A toy's control box holds a lithium pack and a circuit board, and its cover must open only with a screwdriver. The datum is the centre of the case's rim, which is 47.8 x 71.8 mm outside with 3 mm corners and 1.6 mm walls. Four 2.2 x 13 mm screws go down at x = ±18, y = ±30 mm into posts that carry the board; its top face is 6.4 mm below the rim, and it must not rattle. These stay reachable: four 5.8 x 7.4 mm motor sockets at x = ±17, y = -1 and 11; a 5.8 x 9.9 mm lamp socket at x = 17, y = -15; an upright USB-C socket at (-7.5, 28), its long side along x and its top 1.1 mm above the rim; a switch with a 3.9 mm knob and 2.2 mm of travel along x at (7, 28). Two lamps at (-16.5, -14) and (-16.5, 25.4) must show, and the motor drivers get warm. 30,000 a year.

The lid is a flat 1.6 mm plate to the case's outline. Four bosses reach 6.4 mm down and clamp the board onto the case's posts, so the same screws hold lid and board. The heads sit in wells inside the bosses, 2 mm below the lid's underside. That leaves 13 - 4.4 - 1.6 = 7 mm of thread in the posts.

Each socket's window has 0.3 mm of play all round. The USB-C opening has a 13 x 7 mm recess, 0.5 mm deep, for the cable's moulding, so the plug goes fully home. Four 18 x 1.6 mm slots let warm air out, and two 2.4 mm holes show the lamps.

Two ribs, 0.1 mm inside the long walls, centre the lid sideways before the screws go in. It is moulded in ABS, parted at the underside.

The model, in CadQuery:

```python
"""Hub lid. Its underside is at the origin; four bosses clamp the board."""

import cadquery as cq

U = 8.0  # grid pitch
SEAM = 0.1
LEAD_IN = 0.4


def turned(*side):
    """A solid about Z from the (radius, z) points of its side."""
    points = [(0, side[0][1]), *side, (0, side[-1][1])]
    return cq.Workplane("XZ").polyline(points).close().revolve(360, (0, 0, 0), (0, 1, 0))


HUB_W, HUB_L, HUB_H, HUB_WALL = 6 * U - 2 * SEAM, 9 * U - 2 * SEAM, 4 * U, 1.6
HUB_RIM = HUB_H - HUB_WALL
HUB_CORNER = 3.0
BOARD_T = 1.6
BOARD_Z = 22.4
SCREWS = [(x, y) for x in (-18, 18) for y in (-30, 30)]
SCREW_SEAT = 28.4
SCREW_HOLE = 2.4
XH_PITCH = 2.5
XH_FRONT = 3.4
XH_BACK = 2.35
MOTOR_PORTS = {"little": (16.5, 11, 90), "thumb": (16.5, -1, 90), "middle": (-16.5, 11, -90), "index": (-16.5, -1, -90)}  # x, y and turn on the board; all four are alike
LAMP_PORT = (16.5, -15, 90)
USB_AT = (-7.5, 28)
USB = (8.94, 3.26, 7.5)
USB_PLUG = (13, 7)
SWITCH_AT, STATUS_AT, CHARGING_AT = (7, 28), (-16.5, -14), (-16.5, 25.4)


class Switch:
    """A bought slide switch with three pins."""

    def __init__(self, throw, knob):
        self.throw = throw
        self.knob = knob


POWER_SWITCH = Switch(throw=2.2, knob=3.9)


def port_place(x, y, turn):
    return cq.Workplane("XY").transformed(offset=(x, y, 0), rotate=(0, 0, turn))


def xh_opening(port, poles, grow=0.0):
    return (
        port_place(*port)
        .center(0, (XH_BACK - XH_FRONT) / 2)
        .rect((poles + 1) * XH_PITCH + 2 * grow - SEAM, XH_FRONT + XH_BACK + 2 * grow)
        .extrude(HUB_WALL)
    )


part = (
    cq.Workplane("XY")
    .box(HUB_W, HUB_L, HUB_WALL, centered=(True, True, False))
    .edges("|Z")
    .fillet(HUB_CORNER)
    .faces(">Z")
    .chamfer(LEAD_IN)
)
ribs = (
    cq.Workplane("XY", origin=(0, 0, -1.2))
    .rarray(HUB_W - 2 * HUB_WALL - 1.4, 1, 2, 1)
    .box(1.2, 36, 1.2, centered=(True, True, False))
)
part = part.union(ribs)

boss = turned((2.9, BOARD_Z + BOARD_T - HUB_RIM), (3.6, 0))
screw = turned(
    (SCREW_HOLE / 2 + SEAM, BOARD_Z + BOARD_T - HUB_RIM),
    (SCREW_HOLE / 2, SCREW_SEAT - HUB_RIM),
    (2.25, SCREW_SEAT - HUB_RIM),
    (2.3, HUB_WALL),
)
for x, y in SCREWS:
    part = part.union(boss.translate((x, y, 0))).cut(screw.translate((x, y, 0)))

for port in MOTOR_PORTS.values():
    part = part.cut(xh_opening(port, 2, 0.3))
part = part.cut(xh_opening(LAMP_PORT, 3, 0.3))

usb = cq.Workplane("XY").center(*USB_AT).slot2D(USB[0] + 0.6, USB[1] + 0.6).extrude(HUB_WALL)
switch = (
    cq.Workplane("XY")
    .center(*SWITCH_AT)
    .rect(POWER_SWITCH.knob + POWER_SWITCH.throw + 1, POWER_SWITCH.knob + 1)
    .extrude(HUB_WALL)
)
lights = cq.Workplane("XY").pushPoints([STATUS_AT, CHARGING_AT]).circle(1.2).extrude(HUB_WALL)
vents = cq.Workplane("XY").center(0, 3).rarray(1, 4, 1, 4).slot2D(18, 1.6).extrude(HUB_WALL)
usb_plug = (
    cq.Workplane("XY")
    .workplane(offset=BOARD_Z + BOARD_T + USB[2] - HUB_RIM)
    .center(*USB_AT)
    .slot2D(*USB_PLUG)
    .extrude(HUB_WALL)
)
part = part.cut(usb).cut(switch).cut(lights).cut(vents).cut(usb_plug)

result = part
```
